Four posts carry a checkweigher's weighing conveyor and pass up out of the sealed box that holds the scale. This part closes the box round them. It is hosed daily (IP65). Sizes in mm, from the box's middle.

- Posts: 15.9 in diameter, at x ±37, y ±127.5. They move 0.3 up and down, and nothing stiff may touch them.
- Each post has a soft silicone boot, made to snap into a 30 mm hole in 3 mm sheet.
- A boot that is pulled sideways would press on the scale, where 0.01 N is already 1 g.
- Box rim below: 184 × 310 outside, opening 136 × 287, with a foam gasket. Eight M5 threads at x ±81, y ±45 and ±135, with spacers 10 wide and 4 high.
- The rim is welded, so its threads are never quite in place.
- The conveyor's cross bars pass 15 above.
- 300 are made each year.

The boots ask for 3 mm sheet with 30 mm holes, and the rim gives the outline. That makes a flat plate of 304, 184 × 310 mm, laser-cut with no bends. It withstands the hosing without a coating.

The four boot holes leave 7 mm all round a post, so the steel stays well clear of the scale's 0.3 mm travel. Their outer edges end 1 mm inside the rim's opening, so the gasket's land stays whole.

The main risk is a lid that sits to one side and drags its boots against the posts. The eight screw holes are therefore 6.5 mm for M5. That lets the lid shift 0.75 mm any way and centre itself on the boots before it is tightened. It also takes up the errors of the welded rim.

The screws clamp the plate down on the spacers, so the foam's squeeze doesn't depend on how hard they are turned.

The model, in CadQuery:

```python
"""Housing lid. Its screws clamp it on spacers, and have play, so that it centres itself on the boots"""

import cadquery as cq

SIDES = (1, -1)
SHEET = 3.04
CLEAR = {3: 3.4, 4: 4.5, 5: 5.5, 6: 6.6, 8: 9}
COVER_SEAL_W = 22
LONG = 400
CROSS_FROM, CROSS_SHORT_BY = 90, 55
BAR_YS = (CROSS_FROM - LONG / 2, LONG / 2 - CROSS_SHORT_BY)
CORNER_X = 37
BAR_SCREWS = [(side * CORNER_X, y) for side in SIDES for y in BAR_YS]
HOUSING_Y = sum(BAR_YS) / 2
LID_W = 184
LID_L = 310
LID_SCREWS = [(side * (LID_W - COVER_SEAL_W) / 2, y) for side in SIDES for y in (-135, -45, 45, 135)]
BOOT_HOLE = 30


def lid_shape(thickness, screw_hole):
    """What rim, gasket and lid share, from z = 0 down."""
    return (
        cq.Workplane("XY")
        .rect(LID_W, LID_L)
        .extrude(-thickness)
        .edges("|Z")
        .fillet(5)
        .faces(">Z")
        .workplane(origin=(0, 0, 0))
        .pushPoints(LID_SCREWS)
        .hole(screw_hole)
    )


lid = (
    lid_shape(SHEET, CLEAR[5] + 1)
    .faces(">Z")
    .workplane(origin=(0, 0, 0))
    .pushPoints([(x, y - HOUSING_Y) for x, y in BAR_SCREWS])
    .hole(BOOT_HOLE)
)

result = lid
```
